Background: two hulls of a swimming robot meet at an upright hinge. A cover on the rear hull shields the hinge's motor. Datum: centre of the rear hull's front face, x astern, z up.

- Rear tube: 75 mm across. Two M3 threads in its face at (y, z) = (−20, 20) and (20, −20).
- Hinge at x = −42, swinging 35° each way. The front hull, 75 mm across, ends at x = −67.
- Two fingers on the front hull's bracket reach 25 mm from the hinge at z = −25.6 to −29. They must not shear a wire against the cover: keep 3 mm clear.
- Seven wires, up to 1.3 mm thick, pass the underside at x = −18, y = −22.5 in a 6.4 mm spiral wrap. Their plugs are already on. A tug must not reach the connector above.
- The motor, its mount and the hull's fittings lie within 32 mm of the hull's axis.
- The space floods and must vent air.
- Five a year.

The cover combines a sleeve, a hood and a wire clamp, at five a year. Nylon powder printing makes them in one piece, which is then painted.

A sleeve of 76 mm bore slides 18 mm over the hull's end, and two lugs 4 mm thick reach the screws. The front rim ends at x = −32, 10 mm behind the hinge. At 35° its corner still has about 10 mm to the front hull. Two notches in the rim, 20 mm wide and 8 mm deep, at 40° either side of the bottom, keep it clear of the fingers.

The hood has a 2.5 mm wall, a round underside of 41 mm radius and a flat top 51 mm above the axis. A 3 mm hole there lets out air.

The wires can't be threaded through a closed hole with plugs on. The 6.4 mm eye therefore opens to the front by a throat 3 mm wide: single wires pass it, the wrap doesn't. A lipped half pipe below takes the cable tie that holds the wrap.

The model, in FreeCAD:

```python
"""Collar. A flooded hood round the waist servo, slid over the rear tube's end. The wires leave by an eye in its underside."""

import math
import FreeCAD as App
import Part
from FreeCAD import Vector

M3_CLEAR = 3.4
HULL_D = 75
R = HULL_D / 2
EDGE = 0.5  # broken edges and lead-ins
COVER_SQUARE = 40
COVER_HOLES = [(s * COVER_SQUARE / 2, -s * COVER_SQUARE / 2) for s in (-1, 1)]
PORT_Y = 22.5
M8_SEAT = 6
M8_NUT_D = 10
M8_PLUG_L = 17
OUTLET_X = M8_PLUG_L - M8_NUT_D / 2
AIR_HOLE = 3  # lets the air out of flooded covers
COLLAR_R, SLEEVE_D = 41, 76
COLLAR_FRONT, COLLAR_REAR, RIM_R = 32, 18, 39.6
HOOD_TOP, HOOD_W, HOOD_CORNER, HOOD_WALL = 51, 56, 8, 2.5
HOOD_RAKE, HOOD_SLOPE, HOOD_BLEND = 14, 9, 12  # its front leans forward at the top, its back is rounded and slopes down to the tube
RIM_NOTCH, RIM_NOTCH_ANGLE, RIM_NOTCH_R = (8, 20), 40, 3  # depth and width, and from the bottom: the yoke's fingers pass 3.7 clear of the rim
LUG_T, LUG_W = 4, 8
WRAP_D = 6.4
SPOUT_R, SPOUT_LIP, SPOUT_FREE = WRAP_D / 2 + 1.5, 1, 2.5  # a half pipe, free so far above and below the tie's middle, with a lip at its end
COLLAR_TIE, THROAT = (-M8_SEAT - OUTLET_X, -PORT_Y, -39), 3  # under the angled plug; the bare wires pass the throat of the collar's eye, their wrap doesn't
X, Y, Z = Vector(1, 0, 0), Vector(0, 1, 0), Vector(0, 0, 1)
WET_FACE = App.Placement(Vector(0, 0, 0), App.Rotation(Y, Z, X, "XYZ"))


def cover_lugs(reach):
    """Two lugs that run from the screws on the plug out to a cover's wall."""
    screw = math.hypot(*COVER_HOLES[0])
    lug = Part.makeCylinder(LUG_W / 2, LUG_T, Vector(screw, 0, -LUG_T))
    lug = lug.fuse(Part.makeBox(reach - screw, LUG_W, LUG_T, Vector(screw, -LUG_W / 2, -LUG_T)))
    lug = lug.cut(Part.makeCylinder(M3_CLEAR / 2, LUG_T, Vector(screw, 0, -LUG_T))).removeSplitter()
    return [lug.rotated(Vector(0, 0, 0), Z, angle).transformed(WET_FACE.toMatrix()) for angle in (135, 315)]


def hood_section(x, inset):
    """The collar's outline: round below, with straight flanks up to a flat top."""
    ring, corner = COLLAR_R - inset, HOOD_CORNER - inset
    y, z = HOOD_W / 2 - HOOD_CORNER, HOOD_TOP - HOOD_CORNER
    lean = math.atan2(z, y) - math.acos((ring - corner) / math.hypot(y, z))
    middle = (lean + math.pi / 2) / 2
    low, high = (ring * math.cos(lean), ring * math.sin(lean)), (y + corner * math.cos(lean), z + corner * math.sin(lean))
    bend, top = (y + corner * math.cos(middle), z + corner * math.sin(middle)), (y, z + corner)
    low_r, high_r, bend_r, top_r = [Vector(x, a, b) for a, b in (low, high, bend, top)]
    low_l, high_l, bend_l, top_l = [Vector(x, -a, b) for a, b in (low, high, bend, top)]
    outline = [
        Part.Arc(low_l, Vector(x, 0, -ring), low_r),
        Part.LineSegment(low_r, high_r),
        Part.Arc(high_r, bend_r, top_r),
        Part.LineSegment(top_r, top_l),
        Part.Arc(top_l, bend_l, high_l),
        Part.LineSegment(high_l, low_l),
    ]
    return Part.Face(Part.Wire([c.toShape() for c in outline]))


def spout(height, wall):
    """A half pipe for a wrap along z, open toward -x. The tie's middle is z = 0. It ends at the wall, and the eye bores it."""
    reach, end = SPOUT_R + SPOUT_LIP, -SPOUT_FREE - SPOUT_LIP
    pipe = Part.makeCylinder(SPOUT_R, SPOUT_FREE + height, Vector(0, 0, -SPOUT_FREE))
    pipe = pipe.fuse(Part.makeCylinder(reach, SPOUT_LIP, Vector(0, 0, end))).cut(wall)
    open_side = Part.makeBox(2 * reach, 4 * reach, height - end + 2, Vector(-2 * reach, -2 * reach, end - 1))
    return pipe.cut(open_side)


def full_length(radius):
    """A cylinder round the tube's axis, as long as the collar."""
    rod = Part.makeCylinder(radius, COLLAR_FRONT + COLLAR_REAR, Vector(0, 0, -COLLAR_FRONT))
    return rod.transformed(WET_FACE.toMatrix())


eye_x, eye_y, tie_z = COLLAR_TIE
clamp = spout(-tie_z - R / 2, full_length(COLLAR_R).translated(Vector(-eye_x, -eye_y, -tie_z)))
clamp = clamp.translated(Vector(*COLLAR_TIE))

part = hood_section(-COLLAR_FRONT, 0).extrude(X * (COLLAR_FRONT + COLLAR_REAR))
part = part.cut(hood_section(-COLLAR_FRONT, HOOD_WALL).extrude(X * (COLLAR_FRONT + COLLAR_REAR - HOOD_SLOPE - HOOD_WALL)))

# the rounded, sloping back
slope_x, slope_z = COLLAR_REAR - HOOD_SLOPE, COLLAR_R - 2
turn = math.atan2(HOOD_TOP - slope_z, HOOD_SLOPE)
tangent = HOOD_BLEND * math.tan(turn / 2)
blend_x, blend_z = slope_x - tangent, HOOD_TOP - HOOD_BLEND
blend_start, blend_middle, blend_end = [
    Vector(blend_x + HOOD_BLEND * math.sin(a), -HULL_D, blend_z + HOOD_BLEND * math.cos(a)) for a in (0, turn / 2, turn)
]
back = Part.makePolygon([
    blend_end,
    Vector(COLLAR_REAR, -HULL_D, slope_z),
    Vector(COLLAR_REAR, -HULL_D, HOOD_TOP + 1),
    Vector(0, -HULL_D, HOOD_TOP + 1),
    Vector(0, -HULL_D, HOOD_TOP),
    blend_start,
])
back = Part.Wire(back.Edges + [Part.Arc(blend_start, blend_middle, blend_end).toShape()])
part = part.cut(Part.Face(back).extrude(Y * (2 * HULL_D)))

# the raked front
front = Part.makePolygon([
    Vector(-COLLAR_FRONT, -HULL_D, HOOD_TOP),
    Vector(-COLLAR_FRONT, -HULL_D, -COLLAR_R - 1),
    Vector(HOOD_RAKE - COLLAR_FRONT, -HULL_D, -COLLAR_R - 1),
    Vector(-COLLAR_FRONT, -HULL_D, HOOD_TOP),
])
part = part.cut(Part.Face(front).extrude(Y * (2 * HULL_D)))

# the rim and the spout, then the bore with its lead-in
part = part.fuse(full_length(RIM_R)).removeSplitter()
part = part.fuse(clamp).removeSplitter()
part = part.cut(full_length(SLEEVE_D / 2))
lead_in = Part.makeCone(SLEEVE_D / 2, SLEEVE_D / 2 + EDGE, EDGE, Vector(0, 0, COLLAR_REAR - EDGE))
part = part.cut(lead_in.transformed(WET_FACE.toMatrix()))

part = part.multiFuse(cover_lugs(SLEEVE_D / 2 + 1)).removeSplitter()
part = part.cut(Part.makeCylinder(AIR_HOLE / 2, HOOD_TOP - R, Vector(-2 * LUG_T, 0, R)))

# the notches in the rim
notch = Part.makeBox(2 * RIM_NOTCH[0], RIM_NOTCH[1], 2 * COLLAR_R, Vector(-COLLAR_FRONT - RIM_NOTCH[0], -RIM_NOTCH[1] / 2, 0))
notch = notch.makeFillet(RIM_NOTCH_R, [e for e in notch.Edges if abs(e.Length - 2 * COLLAR_R) < 1e-6])
for s in (-1, 1):
    part = part.cut(notch.rotated(Vector(0, 0, 0), X, 180 + s * RIM_NOTCH_ANGLE))

# the eye and its throat
throat_x = eye_x - math.sqrt((WRAP_D / 2) ** 2 - (THROAT / 2) ** 2)
throat_a, throat_b = Vector(throat_x, eye_y - THROAT / 2, 0), Vector(throat_x, eye_y + THROAT / 2, 0)
throat = Part.makePolygon([
    throat_b,
    Vector(eye_x - COLLAR_FRONT, eye_y + THROAT / 2, 0),
    Vector(eye_x - COLLAR_FRONT, eye_y - THROAT / 2, 0),
    throat_a,
])
eye = Part.Wire(throat.Edges + [Part.Arc(throat_a, Vector(eye_x + WRAP_D / 2, eye_y, 0), throat_b).toShape()])
part = part.cut(Part.Face(eye).extrude(Z * (-2 * COLLAR_R)))

result = part.removeSplitter()
Part.show(result)
```
